- Covers the guide track in the side plate of a subsea gripper, and keeps a sliding shoe and a loose cross pin from coming out sideways.
- Lies flat on the side plate's outer face.
- Datum: roll axis at the side plate's rear edge; x forward, z up.
- Track to cover: x 10.7 to 55.8, 14 mm high, centred on z 0.
- Held by the frame's own M8 studs and nuts, at x 10.5, z ±31.5 and x 46.5, z ±41.5.
- Must stay behind x 64, where a tool handle seats.
- Load: light side pushes from the 10 mm pin end, the nuts' clamping, and knocks from outside.
- Seawater. 120 a year.

Nothing here needs a formed shape: a flat cover under nuts that are there anyway does the job without a fastener of its own. It is laser cut from 3.04 mm 316 sheet and polished.

The outline follows its four studs. The rear edge is 82 mm high, and the sides run out to a 10.5 mm radius round each pivot stud, which gives the nuts a full seat. That makes it 57 mm long and 104 mm high. The front edge passes the track's end by 1.2 mm and stays 7 mm short of the handle.

The holes are 8.5 mm. The cheek locates nothing, so it should drop over all four studs without fitting. Both faces are alike, so the same piece serves left and right.

The part in CadQuery (millimetres):

```python
"""Cheek."""

import math
import cadquery as cq

CHEEK_T = 3.04
X_BLOCK = 56
BLOCK_H = 82
X_STUD, STUD_Z, X_PIVOT, PIVOT_Z = 66.5, 31.5, 102.5, 41.5
STUDS = [(X_STUD, STUD_Z), (X_STUD, -STUD_Z), (X_PIVOT, PIVOT_Z), (X_PIVOT, -PIVOT_Z)]
CHEEK_HOLE = 8.5
CHEEK_R = 10.5


def polar(radius, angle, centre=(0, 0)):
    return centre[0] + radius * math.cos(math.radians(angle)), centre[1] + radius * math.sin(math.radians(angle))


def tangent(point, centre, radius, side):
    """Where a line from the point touches the circle; side 1 is anticlockwise of the point."""
    toward = math.atan2(point[1] - centre[1], point[0] - centre[0])
    return polar(radius, math.degrees(toward + side * math.acos(radius / math.dist(point, centre))), centre)


def cheek_outline():
    """The origin is on the roll axis, at the rear edge; x is forward, y is up, and z runs through the sheet.

    X_ values count from a point 56 mm (X_BLOCK) behind that edge.
    """
    corner, pivot = (0, BLOCK_H / 2), (X_PIVOT - X_BLOCK, PIVOT_Z)
    start, end = tangent(corner, pivot, CHEEK_R, -1), (pivot[0] + CHEEK_R, PIVOT_Z)
    return (
        cq.Workplane("XY")
        .moveTo(0, 0)
        .lineTo(*corner)
        .lineTo(*start)
        .tangentArcPoint(end, relative=False)
        .lineTo(end[0], 0)
        .mirrorX()
    )


def on_plate(points):
    return [(x - X_BLOCK, z) for x, z in points]


cheek = (
    cheek_outline()
    .extrude(CHEEK_T)
    .faces(">Z")
    .workplane(origin=(0, 0, 0))
    .pushPoints(on_plate(STUDS))
    .hole(CHEEK_HOLE)
)

result = cheek
```
